When a toy robot lifts its head, a shining blue eye band should come into view. It fills a window in the front of the head's ABS shell.

Datum: the middle of the window's lower edge; mm.
- The window is 44 wide, over ends rounded to 1 radius. Its lower edge is level to about 14 on each side, then rises 2.8 to the ends. Its upper edge is an arch of 90 radius, 6.2 high in the middle.
- The shell's wall is 1.8 thick. Seen from above it curves back to both sides, with 70 radius in the middle, and it leans back 2°.
- Below the window the wall goes on for 3.2, except for a notch 5 wide in the middle that leaves 2.
- Inside, 6 is free behind the wall.
- The band must be see-through, survive falls to the floor, and not be pushed in or pulled out by fingers.
- 50,000 a year.

The band must be clear and take knocks, so I mould it in blue-tinted polycarbonate, which is much tougher than acrylic.

Its outline follows the window with a small gap, and its face stands 0.5 mm proud of the shell, with the same curve. It looks like a lens rather than a filled hole.

It is fitted from inside. A flange, 22 mm wide and 1.1 mm thick, reaches 1.6 mm below the window's lower edge and lies against the back of the wall. Glue goes there, out of sight. The flange stops the band from being pulled out forward. It stays above the notch, so it does not show. Against a push from outside, only the glue holds. On the flange alone that is too little: it covers 22 × 1.6 mm, about 4 mm below the band's middle, so a thumb's 50 N there puts 50 × 4 / (22 × 1.6² / 6) = 21 MPa on its edge, more than glue on ABS can be trusted with. So glue must also run, from behind, into the gap round the whole window. That adds about 90 × 1.8 = 160 mm², which 50 N loads with only 0.3 MPa in shear.

The band is about 3.5 mm thick, from 0.5 mm outside the shell to the back of the flange. That gives depth to the colour.

All edges run forward, so a plain two-part mould draws it in that direction.

The part in build123d (millimetres):

```python
"""Visor. x runs forward, y to the head's left, z up; the middle of the window's lower edge, on the shell's outer face, lies at (21.3, 0, 34.2)."""

import math
from functools import cache
from build123d import *

WALL, DRAFT, PIN_DRAFT = 1.8, 1.0, 0.6
ADD, CUT, KEEP = Mode.ADD, Mode.SUBTRACT, Mode.INTERSECT


def across(axis, level):
    """The sketch plane square to an axis: x takes (y, z), y takes (x, z), z takes (x, y)."""
    return {"x": Plane((level, 0, 0), (0, 1, 0), (1, 0, 0)), "y": Plane((0, level, 0), (1, 0, 0), (0, -1, 0)), "z": Plane((0, 0, level), (1, 0, 0), (0, 0, 1))}[axis]


def outline(*corners):
    """A sketch through corners (u, v) or (u, v, radius). Like every sketch here, it can be drawn inset."""
    def sketch(inset=0.0):
        points = [Vector(c[0], c[1]) for c in corners]
        sense = math.copysign(1, sum(a.cross(b).Z for a, b in zip(points, points[1:] + points[:1])))
        stops = []
        for k, corner in enumerate(corners):
            a, b = (points[k] - points[k - 1]).normalized(), (points[(k + 1) % len(points)] - points[k]).normalized()
            at = points[k] + Vector(-a.Y - b.Y, a.X + b.X) * (sense * inset / (1 + a.dot(b)))
            if len(corner) == 2:
                stops.append([at])
                continue
            radius = max(corner[2] - inset * math.copysign(1, sense * a.cross(b).Z), 0.3)
            half = math.radians(a.get_angle(b)) / 2
            stops.append([at - a * radius * math.tan(half), at + (b - a).normalized() * radius * (1 / math.cos(half) - 1), at + b * radius * math.tan(half)])
        return joined(stops)
    return sketch


def joined(stops):
    edges = []
    for stop, following in zip(stops, stops[1:] + stops[:1]):
        edges += [Edge.make_three_point_arc(*stop)] if len(stop) == 3 else []
        edges.append(Edge.make_line(stop[-1], following[0]))
    return Face(Wire(edges))


def box(u0, u1, v0, v1, *radius):
    return outline((u0, v0, *radius), (u1, v0, *radius), (u1, v1, *radius), (u0, v1, *radius))


def symmetric(*half):
    """A plan (x, y) from its left half."""
    return outline(*half, *[(c[0], -c[1], *c[2:]) for c in reversed(half) if c[1]])


def pad(sketches, axis, start, end, draft=DRAFT, inset=0.0, edge=0.0, mode=ADD):
    """Extrudes sketches along an axis. They shrink toward the end by the draft; edge chamfers that end."""
    depth, slope = abs(end - start), math.tan(math.radians(draft))
    levels = [(start, inset), (end, inset + slope * depth + edge)]
    if edge:
        levels.insert(1, (end - math.copysign(edge, end - start), inset + slope * (depth - edge)))
    sketches = sketches if isinstance(sketches, list) else [sketches]
    add([Solid.make_loft([across(axis, level) * sketch(by).outer_wire() for level, by in levels], ruled=True) for sketch in sketches], mode=mode)


def slab(sketches, axis, start, end, inset=0.0, mode=ADD):
    """Extrudes without draft: across the pull of the mould, or no deeper than a wall."""
    way = {"x": Vector(1, 0, 0), "y": Vector(0, 1, 0), "z": Vector(0, 0, 1)}[axis] * (end - start)
    sketches = sketches if isinstance(sketches, list) else [sketches]
    add([Solid.extrude(across(axis, start) * sketch(inset), way) for sketch in sketches], mode=mode)


BROW = [(24, 0, 70), (14, 34, 2)]  # corners (x, y, radius) from which the front of the shell's plan is drawn
VISOR = [(0, 42.4, 90), (25.5, 37, 1), (14, 34.2, 20), (-14, 34.2, 20), (-25.5, 37, 1)]
DOME_PLAN = symmetric((BROW[0][0] + 1, *BROW[0][1:]), BROW[1], (-9, 34, 10), (-32, 27, 14), (-38, 0, 50))


@cache
def make_visor():
    with BuildPart(mode=Mode.PRIVATE) as flange:
        slab(box(-11, 11, 32.6, 36), "x", 14, 30)
        pad(DOME_PLAN, "z", 14, 52, 2, inset=WALL - 0.55, mode=KEEP)
    with BuildPart() as visor:
        pad(outline(*VISOR), "x", 13.6, 30, PIN_DRAFT, inset=0.05)
        pad(DOME_PLAN, "z", 14, 52, 2, inset=-1.1, mode=KEEP)
        add(flange.part)
        pad(DOME_PLAN, "z", 14, 52, 2, inset=WALL + 0.55, mode=CUT)
    return visor.part


result = make_visor()
```
